Four uprights hold a roller deck above a robot's chassis. Each stands between two cross rails of 30 mm square steel tube that are 342.5 apart, and is welded to both. Measured from its foot, a fore-and-aft tie of the same tube butts against it, centred at 62. A second tie joins the upper rails.

Steel tabs for the covers, 20 wide, are welded to its two outward faces, so those must be flat and flush with the rails.

The deck weighs about 35 kg and brings 100 kg of load, all shared by the four. When a tote hits its end stop, 172.5 above their heads, they also share a fore-and-aft blow of 1.4 kN. Front and rear uprights stand 312 apart. The welded frame is powder-coated and lives in a dry warehouse. That makes 800 uprights a year.

Everything round this part is 30 mm square tube, so I use the same: 30 x 30 x 2 in S235, sawn square to 342.5. It welds flush to the rails, and its flat faces, 24 wide between the corner radii, take the 20 mm tabs. The upper cover tabs lie across the weld to the upper rail, so its bead is ground flush under them.

The standing load is small, about 330 N a post. The blow governs. Each post takes 350 N, and with its ends held by rails and ties it bends by about 350 N × 0.3425 m / 2 = 60 N m. On a section modulus near 1.8 cm³ that is some 33 MPa. The blow also tips the deck. It acts 344 above the posts' middle, so it presses each rear post down by 1400 N × 344 / 312 / 2 = 770 N. With the standing load that makes 1.1 kN on 2.2 cm², or 5 MPa more. The total of 38 MPa is far below the 235 MPa yield. The wall could be thinner for strength, but 2 mm is comfortable to weld.

Welding round both ends would seal the tube, so one 4.5 hole at mid-length, in one wall only, lets the hot air out.

The part in build123d (millimetres):

```python
"""Post. It lies along x with the origin at mid-length; its foot is at x = -171.25."""

from build123d import *

CLEAR = {3: 3.4, 4: 4.5, 5: 5.5, 6: 6.6, 8: 9}  # clearance holes, ISO 273
DOWN = (Align.CENTER, Align.CENTER, Align.MAX)
BRIDGE_Z = 205
BRIDGE_T = 3
BRIDGE_TOP = BRIDGE_Z + BRIDGE_T
TUBE = 30
TUBE_WALL = 2
TUBE_R = 3
TOWER_TOP = 610.5
POST_L = TOWER_TOP - BRIDGE_TOP - 2 * TUBE


def drill(plane, points, d, depth):
    """Holes that go from the plane into the piece."""
    with Locations(plane):
        with Locations(*points):
            Cylinder(d / 2, depth, align=DOWN, mode=Mode.SUBTRACT)


def tube(length):
    """Square tube 30 x 30 x 2 along x, EN 10305-5."""
    with BuildPart() as piece:
        with BuildSketch(Plane.YZ):
            RectangleRounded(TUBE, TUBE, TUBE_R)
            RectangleRounded(TUBE - 2 * TUBE_WALL, TUBE - 2 * TUBE_WALL, TUBE_R - TUBE_WALL, mode=Mode.SUBTRACT)
        extrude(amount=length / 2, both=True)
    return piece.part


TUBE_TOP = Plane.XY.offset(TUBE / 2)
length = POST_L

with BuildPart() as piece:
    add(tube(length))
    drill(TUBE_TOP, [(0, 0)], CLEAR[4], 2 * TUBE_WALL)  # vent for welding

result = piece.part
```
